This is the scale plate of a round vacuum gauge, read from 2 m.

Measure from the pointer's axis, y up.

- Scale: 270°, open at the bottom, 50 divisions, zero at lower right. The pointer's tip reaches 40.5 mm. It rests 5° up the scale from zero, and that rest zone must be marked.
- Case: 96.8 mm bore and 98 mm outside. Its wall has four notches 4.4 mm wide, a pair at y = 36 and a pair at y = -33. They carry the dial and stop it turning.
- Two threaded bushes, 4 mm wide, reach in to a radius of 46.3 mm at 30° below right and 30° above left. The dial must pass them.
- A 1.16 mm shaft passes through and may stand 0.5 mm off centre.
- A stop pin with a 1.5 mm tenon is riveted at (23.6, -21.9).
- A ring presses on the face beyond 43.5 mm.
- 30,000 a year.

The dial must lie flat and go in one way up. I stamp it from 0.8 mm aluminium, 96.3 mm across, so it has 0.25 mm of clearance in the case. Four 4 mm tabs rest in the notches. Their heights differ above and below, so the dial will not seat upside down.

Two rounded notches, 4.8 mm wide, let it pass the bushes. The 5 mm centre hole leaves 1.9 mm around the shaft, more than its 0.5 mm error.

The ticks end at 41 mm, where the divisions are 3.9 mm apart. Every fifth tick is longer and every tenth is bold, so an operator can count by tens. They are vee grooves 0.4 mm wide and 0.35 mm deep, which hold ink and leave 0.45 mm of sheet.

A bold tick widens inward to five strokes of the same cutter. An 8° band marks the rest zone; its end is zero. The sheet is painted white and the grooves are inked.

CAD program (CadQuery, mm):

```python
"""Dial."""

from math import asin, cos, degrees, radians, sin, tan
import cadquery as cq

CASE_D = 98
CASE_T = 0.6
RING_H = 5.5
SEAL_ANGLE = -30
BUSH_D = 4
BUSH_L = 2.1
BUSH_ROOM = 0.4
RIVET_PLAY = 0.1
BLEND_R = 1
DIAL_D = 96.3
DIAL_T = 0.8
DIAL_HOLE = 5
TAB_W = 4
TAB_YS = (36, -33)
SCALE_ARC, DIVISIONS, SCALE_R, TICK_R, HALF_TICK_R, BOLD_TICK_R = 270, 50, 41, 36.5, 34.5, 32.4
TICK_W, TICK_VEE, BOLD_STROKES, BOLD_PITCH, ZERO_BAND, ZERO_BAND_R = 0.4, 60, 5, 0.3, 8, 36
REST_ANGLE = 130
ARM_L = 40.5
ARM_ROOT = 2.4
ARM_TIP = 0.6
STOP_R = 32.2
STOP_D = 2.2
STOP_TENON = 1.5


def polar(r, angle):
    return r * cos(radians(angle)), r * sin(radians(angle))


TICK_DEPTH = TICK_W / 2 / tan(radians(TICK_VEE / 2))
TABS = [(0, y) for y in TAB_YS]  # unlike above and below, so that the dial fits one way up
TICK_STEP, ZERO_BAND_L = SCALE_ARC / DIVISIONS, ZERO_BAND_R * radians(ZERO_BAND)
DECADE = [BOLD_TICK_R, *[TICK_R] * 4, HALF_TICK_R, *[TICK_R] * 4]  # inner ends of ten ticks, clockwise
BOLD_ANGLES = [90 + SCALE_ARC / 2 - k * TICK_STEP for k in range(0, DIVISIONS, len(DECADE))]
BOLD_OFFSETS = [(k - BOLD_STROKES // 2) * BOLD_PITCH for k in range(BOLD_STROKES)]
ARM_AT_STOP = ARM_ROOT - (ARM_ROOT - ARM_TIP) * STOP_R / ARM_L
STOP_AT = polar(STOP_R, 90 - REST_ANGLE - degrees(asin((STOP_D + ARM_AT_STOP) / 2 / STOP_R)))


def bush_notches():
    """Two notches in a rim, by which it passes the bushes of the case."""
    return (
        cq.Workplane()
        .polarArray(CASE_D / 2 - CASE_T, SEAL_ANGLE, 360, 2)
        .rect(2 * (BUSH_L + BUSH_ROOM), BUSH_D + 2 * BUSH_ROOM)
        .extrude(RING_H)
        .edges("|Z")
        .fillet(BLEND_R)
    )


def stroke(start, end):
    """An engraved vee along x."""
    half = (end - start - TICK_W) / 2
    vee = (
        cq.Workplane("YZ")
        .polyline([(-TICK_W / 2, 0), (0, -TICK_DEPTH), (TICK_W / 2, 0)])
        .close()
        .extrude(half, both=True)
    )
    tip = (
        cq.Workplane("YZ", origin=(half, 0, 0))
        .polyline([(-TICK_W / 2, 0), (0, -TICK_DEPTH), (0, 0)])
        .close()
        .revolve(180, (0, 0, 0), (0, 1, 0))
    )
    return vee.union(tip).union(tip.mirror("YZ")).translate(((start + end) / 2, 0, DIAL_T)).val()


def turned(shape, angle, y=0):
    """A shape moved along y, then turned about the dial's axis."""
    return shape.moved(cq.Location((0, 0, 0), (0, 0, 1), angle) * cq.Location((0, y, 0)))


ticks = [turned(stroke(r, SCALE_R), -k * TICK_STEP) for k, r in enumerate(DECADE)]
bold, band = stroke(BOLD_TICK_R, TICK_R), stroke(-ZERO_BAND_L / 2, ZERO_BAND_L / 2)

# four tabs that lie in the notches of the case
tabs = (
    cq.Workplane()
    .pushPoints(TABS)
    .rect(CASE_D, TAB_W)
    .extrude(DIAL_T)
    .intersect(cq.Workplane().circle(CASE_D / 2).extrude(DIAL_T))
)
dial = (
    cq.Workplane()
    .circle(DIAL_D / 2)
    .extrude(DIAL_T)
    .union(tabs)
    .cut(cq.Workplane().circle(DIAL_HOLE / 2).extrude(DIAL_T))
    .cut(cq.Workplane().moveTo(*STOP_AT).circle((STOP_TENON + RIVET_PLAY) / 2).extrude(DIAL_T))
    .cut(bush_notches())
)
dial = dial.cut(cq.Workplane().newObject([turned(tick, angle) for angle in BOLD_ANGLES for tick in ticks]))
for y in BOLD_OFFSETS:  # bold ticks and the zero band are strokes side by side
    dial = dial.cut(cq.Workplane(obj=turned(band, (ZERO_BAND - SCALE_ARC) / 2, ZERO_BAND_R + y)))
    if y:
        dial = dial.cut(cq.Workplane().newObject([turned(bold, angle, y) for angle in BOLD_ANGLES]))

result = dial
```
